Work surface of an automated slide stainer: it keeps fourteen loose baths in line and passes spills to a tray below. In mm, x runs from the cabinet's middle, y from the hood's front, z from the bench.
- The baths are 70 x 142 with R18 corners and stand on supports below. They sit at 80 pitch, x -520 to 520, centred on y 150, and lift straight out by hand.
- End plates are 1,160 apart, with M4 threads at y 58 and 215, z 152.
- The hood closes on 2 mm buffers, 8 across, glued to the deck at x ±573, y 7; its edge stops at z 167. About 6 N closes it.
- A hood sensor, 14 x 10, is glued under the deck at x 566, y 29.
- Behind the deck a lift slide comes down to z 176, its front at y 249.
- A stainless collar, 80 x 152 outside, is joined round the bath at x 520.
- Four pins under the deck, at x ±170 and ±510, y 17, locate the apron.
- Stain, ethanol and xylene drip on it; it is wiped with 70% ethanol.
- 200 are needed yearly.

The baths stand on supports of their own, so the deck carries none of their weight; it steadies them and sheds what is spilt. Each opening is 72 x 144 mm with R19 corners. That leaves 1 mm round a bath: close enough to keep it in place, and open enough for spills to run down into the tray. At 80 mm pitch, 8 mm of sheet remains between openings.

Solvents and stain call for stainless 304, which also welds to the collar and the apron's pins. The 1.5 mm sheet is laser cut and bent, and a 30 µm PTFE coat lets stain wipe off. Glue does not hold on PTFE, so the spots for the two buffers and the hood sensor are masked from it.

A 13 mm lip at the front and a 16 mm upstand at the rear stiffen the long sheet. The upstand also stops spills from running back towards the lift. Its rear face is at y 246.5, which leaves the slide 2.5 mm. Flanges turned down 20 mm at the ends take the screws.

The part in build123d (millimetres):

```python
"""Deck."""

from build123d import *

WIDTH = 1180
END_T = 10
INNER = WIDTH / 2 - END_T
SHEET = 1.5
FLANGE = 20
RUN = INNER - 2 * SHEET
DECK_Z = 165
UPSTAND_Y = 245
STATIONS, PITCH, ROW_Y = 14, 80, 150
STATION_X = [(n - (STATIONS - 1) / 2) * PITCH for n in range(STATIONS)]
TANK_W = 70
TANK_L = 142
TANK_R = 18
CLEAR = {3: 3.4, 4: 4.5, 5: 5.5}
X, Y, Z = Vector(1, 0, 0), Vector(0, 1, 0), Vector(0, 0, 1)
SIDES = (-1, 1)


def at(x, y, z, up=Z, along=None):
    """A place whose z points along up: for a screw, from the work toward its head."""
    return Plane((x, y, z), x_dir=along or (Y if abs(up.X) == 1 else X), z_dir=up).location


def on_ends(*spots):
    return [at(s * INNER, y, z, -s * X) for s in SIDES for y, z in spots]


DECK_FIX = on_ends((58, 152), (215, 152))


def folded(plane, points, t, start, end):
    """Sheet of thickness t on the left of a line through points, with inside radii of t, from start to end along the plane's normal."""
    ways = [(Vector(b) - Vector(a)).normalized() for a, b in zip(points, points[1:])]
    with BuildPart() as strip:
        with BuildSketch(plane.offset(start)):
            with BuildLine():
                marks = [(Vector(points[0]), ways[0])]
                for corner, a, b in zip(points[1:], ways, ways[1:]):
                    setback = (2 * t if a.cross(b).Z > 0 else t) * (a - b).length / (a + b).length
                    marks += [(Vector(corner) - a * setback, a), (Vector(corner) + b * setback, b)]
                marks.append((Vector(points[-1]), ways[-1]))
                for (p, a), (q, b) in zip(marks, marks[1:]):
                    for depth in (0, t):
                        ends = p + Z.cross(a) * depth, q + Z.cross(b) * depth
                        Line(*ends) if a == b else TangentArc(*ends, tangent=a)
                for p, a in (marks[0], marks[-1]):
                    Line(p, p + Z.cross(a) * t)
            make_face()
        extrude(amount=end - start, dir=plane.z_dir)
    return strip.part


def level_web(z, way, y0, y1):
    """A level web, outer face at z, whose end flanges turn up (way 1) or down (-1)."""
    return folded(Plane.ZX, [(z + way * FLANGE, INNER), (z, INNER), (z, -INNER), (z + way * FLANGE, -INNER)][::way], SHEET, y0, y1)


def drill(places, d, depth=4):
    with Locations(*places):
        Hole(d / 2, depth)


with BuildPart() as p:
    add(folded(Plane.YZ, [(UPSTAND_Y, DECK_Z + 16), (UPSTAND_Y, DECK_Z), (0, DECK_Z), (0, DECK_Z - 13)], SHEET, -RUN, RUN))
    add(level_web(DECK_Z, -1, 44, 236))
    with BuildSketch(Plane.XY.offset(DECK_Z)):
        with Locations([(x, ROW_Y) for x in STATION_X]):
            RectangleRounded(TANK_W + 2, TANK_L + 2, TANK_R + 1)
    extrude(amount=-SHEET, mode=Mode.SUBTRACT)
    drill(DECK_FIX, CLEAR[4])

result = p.part
```
